Front half of the handle by which one person tips and pulls a pool caddy.
- Heights are from the ground, widths from the centreline.
- Front neighbours: the post's head, 104 mm wide, and a cable hanger, 300 mm wide, both with upright faces in one plane. The handle is fixed to them between heights 800 and 845.
- Rear neighbour: the other half of the handle. They meet in a plane that leans back 8° and lies 17 mm behind the upright faces at height 790.
- Grip: about 1 m up, with room for two gloved hands.
- Load: hauling the 17 kg caddy up a step, 170 N at the middle of the grip.
- Outdoors, often wet.
- 20,000 a year.

A hollow handle is stiff for its weight, and split in two it moulds without inner cores. This half is PP with 2.5 mm walls and is 17 mm deep, so the closed pair is 34 mm thick.

It is a loop with an opening some 320 mm wide and 115 mm high, enough for two gloved hands. The grip is about 30 x 34 mm. As a simply held beam it sees 170 x 320 / 4 = 13.6 N m, about 7 MPa in the closed section.

The loop leans back 8°, but its neighbours stand upright, so a flat upright seat is built on its lower front. Six tapered holes there pass M5 bolts, four to the post's head and two to the hanger. Five bosses with 4 mm pilot holes take the screws that close the halves, one of them in mid-grip, where the halves would part first. Small pips 0.5 mm high roughen the grip for wet hands.

The model, in build123d:

```python
"""Handle front. X is counted from the centreline, Y is the height from the ground, and Z points forward from the seam at height 790."""

import math
from build123d import *

DRAFT = 1.0
TAPER = 0.7
THIN = 2.5
PILOT = 4.0
BOSS = 10
HANDLE_Z = 790
HANDLE_T = 17
HANDLE_LEAN = 8
HANDLE = [(0, 785, 300), (180, 808, 50), (214, 850, 50), (190, 994, 45), (0, 1016, 1200)]
HANDLE_GAP = [(172, 864, 36), (153, 969, 16), (0, 984, 1200)]
HANDLE_SCREWS = [(-186, 856), (186, 856), (-166, 974), (166, 974), (0, 995)]
NECK_BOLTS, HANGER_BOLTS = [(y, z) for z in (807, 833) for y in (-38, 38)], [(-110, 832), (110, 832)]
CUT = Mode.SUBTRACT


def tan(degrees):
    return math.tan(math.radians(degrees))


def polar(radius, degrees):
    return radius * math.cos(math.radians(degrees)), radius * math.sin(math.radians(degrees))


def both(half):
    """A whole outline from its right half."""
    return [*half, *((-p[0], *p[1:]) for p in reversed(half) if p[0])]


def outline(corners, plane=Plane.XY, grow=0.0):
    """A sketch through corners (u, v, radius), grown outward on all sides."""
    spots = [Vector(c[0], c[1]) for c in corners]
    hand = math.copysign(1, sum(a.cross(b).Z for a, b in zip(spots, spots[1:] + spots[:1])))
    runs = []
    for k, spot in enumerate(spots):
        come, go = (spot - spots[k - 1]).normalized(), (spots[(k + 1) % len(spots)] - spot).normalized()
        turn = math.atan2(come.cross(go).Z, come.dot(go))
        left = Vector(-come.Y - go.Y, come.X + go.X).normalized()
        spot -= left * (hand * grow / math.cos(turn / 2))
        if len(corners[k]) > 2 and corners[k][2]:
            radius = max(corners[k][2] + grow * hand * math.copysign(1, turn), 0.4)
            back = radius * abs(math.tan(turn / 2))
            runs.append([spot - come * back, spot + left * math.copysign(radius / math.cos(turn / 2) - radius, turn), spot + go * back])
        else:
            runs.append([spot])
    edges = []
    for run, following in zip(runs, runs[1:] + runs[:1]):
        edges += [Edge.make_three_point_arc(*run)] if len(run) > 1 else []
        edges.append(Edge.make_line(run[-1], following[0]))
    return plane * Face(Wire(edges))


def stack(plane, sections, mode=Mode.ADD):
    """A ruled loft through (height, corners, grow)."""
    return loft([outline(corners, plane.offset(height), grow) for height, corners, grow in sections], ruled=True, mode=mode)


def prism(corners, plane, start, end, draft=DRAFT, grow=0.0, mode=Mode.ADD):
    """The outline extruded with draft: it narrows toward its end."""
    return stack(plane, [(start, corners, grow), (end, corners, grow - abs(end - start) * tan(draft))], mode)


def pegs(spots, plane, start, end, d, draft=TAPER, mode=Mode.ADD):
    """Round bosses, or holes, of diameter d at their start, narrowing toward their end."""
    length, foot = abs(end - start), (Align.CENTER, Align.CENTER, Align.MIN)
    with Locations(*(plane.location * Location((u, v, start), (180 * (end < start), 0, 0)) for u, v in spots)):
        if draft:
            Cone(d / 2, d / 2 - length * tan(draft), length, align=foot, mode=mode)
        else:
            Cylinder(d / 2, length, align=foot, mode=mode)


def blend(part, planes, radius):
    """Rounds the part's edges that lie in those planes."""
    fillet([edge for plane in planes for edge in part.edges() if all(abs(plane.to_local_coords(edge @ k).Z) < 0.001 for k in (0, 0.5, 1))], radius)


HANDLE_BOLTS = NECK_BOLTS + HANGER_BOLTS
GRIP_PIPS = [(x, 990.5 + 2.5 * row - x * x / 2400) for row in range(3) for x in range(-120 + 3 * (row % 2), 121, 6)]


def handle_fall(height):
    return (height - HANDLE_Z) * tan(HANDLE_LEAN)


def handle_seam(way, z):
    rise, fall = polar(1, way * HANDLE_LEAN)
    return Plane((0, HANDLE_Z * (1 - rise), z + HANDLE_Z * fall), x_dir=(1, 0, 0), z_dir=(0, fall, rise))


def handle_form(way, inset):
    rows = [(-inset, 0), (9 - inset / 2, -0.22), (HANDLE_T - inset, -8)]
    with BuildPart() as form:
        loft([outline(both(HANDLE), handle_seam(way, z), grow - inset) for z, grow in rows], ruled=True)
        loft([outline(both(HANDLE_GAP), handle_seam(way, z), inset - grow) for z, grow in rows], ruled=True, mode=CUT)
        blend(form, [handle_seam(way, z) for z, _ in rows[1:]], 6 - inset)
        if way > 0:                             # upright seat for the post's head and the hanger
            prism(both([(56, 798, 5), (62, 811, 4), (135, 811, 5), (135, 848, 5)]), Plane.XY, 0, HANDLE_T - inset, 3, -inset)
    return form.part


with BuildPart() as room:
    add(handle_form(1, THIN))
    for y, z in HANDLE_SCREWS + HANDLE_BOLTS:
        pegs([(y, z)], Plane.XY, 25 - handle_fall(z), -5 - handle_fall(z), BOSS + 0.6, mode=CUT)
with BuildPart() as half:
    add(handle_form(1, 0))
    add(room.part, mode=CUT)
    for y, z in HANDLE_SCREWS:
        pegs([(y, z)], Plane.XY, -1 - handle_fall(z), HANDLE_T - THIN - handle_fall(z), PILOT, mode=CUT)
    pegs(HANDLE_BOLTS, Plane.XY, -8, HANDLE_T, 6.2, mode=CUT)
    pegs(GRIP_PIPS, handle_seam(1, HANDLE_T), -0.3, 0.5, 3, 45)       # the grip's texture

result = half.part
```
